The motor drive board of a robot joint sits under a plastic cap and can't shed its heat there. We need a path from the board to the aluminium motor casing, past the brake and encoder that lie between them.

Datum: the joint's axis and the rear face of the brake, z toward the board. The casing ends in a seat 105.95 mm across, from z = −28.5 to −22. Brake and encoder are 100 mm across and end at z = 10; in the middle a bearing boss 37 mm across stands up to 12.5. The board lies at z = 16. Its transistors press on a soft pad, 36 × 26 mm, 3.5 mm thick and squeezed to 3, of 6 W/m K, centred 40 mm from the axis at 90°.

Four M4 studs pass at 44 mm radius, at 45° and so on. On each, a spacer 8 mm across and 3 mm long stands between the part and the board. The encoder's pins pass at (−19, −19). The motor's plug comes up at 202.5°, about 40 mm out, and needs 23 mm. 600 a year.

The path has to go round the brake, so the part is a cup: a sleeve over the brake with a flat end under the board. It is turned from 6061-T6, which conducts well.

The sleeve's bore is 106 mm. It slides on the casing's seat with thermal paste for 6 mm and clears the brake by 3 mm. The end face is at z = 13, which leaves the pad its 3 mm.

Walls are 3 mm throughout. Round the sleeve that is about 1,030 mm² of section, so 30 mm of length costs 0.03 / (167 × 0.00103) = 0.17 K/W if the heat spreads all round, and about 0.5 if only the nearest third carries it. The pad adds 0.003 / (6 × 0.00094) = 0.5 K/W.

The end has a 40 mm hole for the bearing boss, four of 4.5 mm for the studs, which also clamp the part, one of 9 mm for the pins, and one of 23 mm that lets the motor's plug through.

The part in CadQuery (millimetres):

```python
"""Heat spreader. Takes the main board's heat down to the motor casing, on which it slides with thermal paste. z = 0 is the brake's back."""

import cadquery as cq

CLEARANCE = {3: 3.4, 4: 4.5, 5: 5.5, 6: 6.6, 8: 9, 10: 11}
LEAD = 0.5  # lead-in chamfer
HEAD_H = 10
SPREADER_R = 53
SPREADER_T = 3
SPREADER_SEAT = 6
POSTS = 4  # brake screws, board posts and cap screws of a joint
LEAD_TURN = 202.5

tube_R = 16
brake_h = 22
post_r, post_m = 44, 4
header = (-19, -19)

low, top, outside = -brake_h - SPREADER_SEAT, HEAD_H + SPREADER_T, SPREADER_R + SPREADER_T
bore = tube_R + 4

spreader = (
    cq.Workplane("XZ")
    .polyline([
        (SPREADER_R, low + LEAD), (SPREADER_R + LEAD, low),
        (outside - 0.3, low), (outside, low + 0.3),
        (outside, top - LEAD), (outside - LEAD, top),
        (bore + 0.3, top), (bore, top - 0.3),
        (bore, HEAD_H), (SPREADER_R, HEAD_H),
    ])
    .close()
    .revolve(360, (0, 0), (0, 1))
)

spreader = (
    spreader.faces(">Z").workplane(origin=(0, 0, top))
    .polarArray(post_r, 45, 360, POSTS)
    .hole(CLEARANCE[post_m], SPREADER_T)
)
spreader = (
    spreader.faces(">Z").workplane(origin=(0, 0, top))
    .pushPoints([header])
    .hole(9, SPREADER_T)
)
# Where the motor's and the brake's leads come up to the board.
spreader = (
    spreader.faces(">Z").workplane(origin=(0, 0, top))
    .polarArray(post_r + 1 - 4.5, LEAD_TURN, 360, 1)
    .hole(23, SPREADER_T)  # passes the motor's plug
)

result = spreader
```
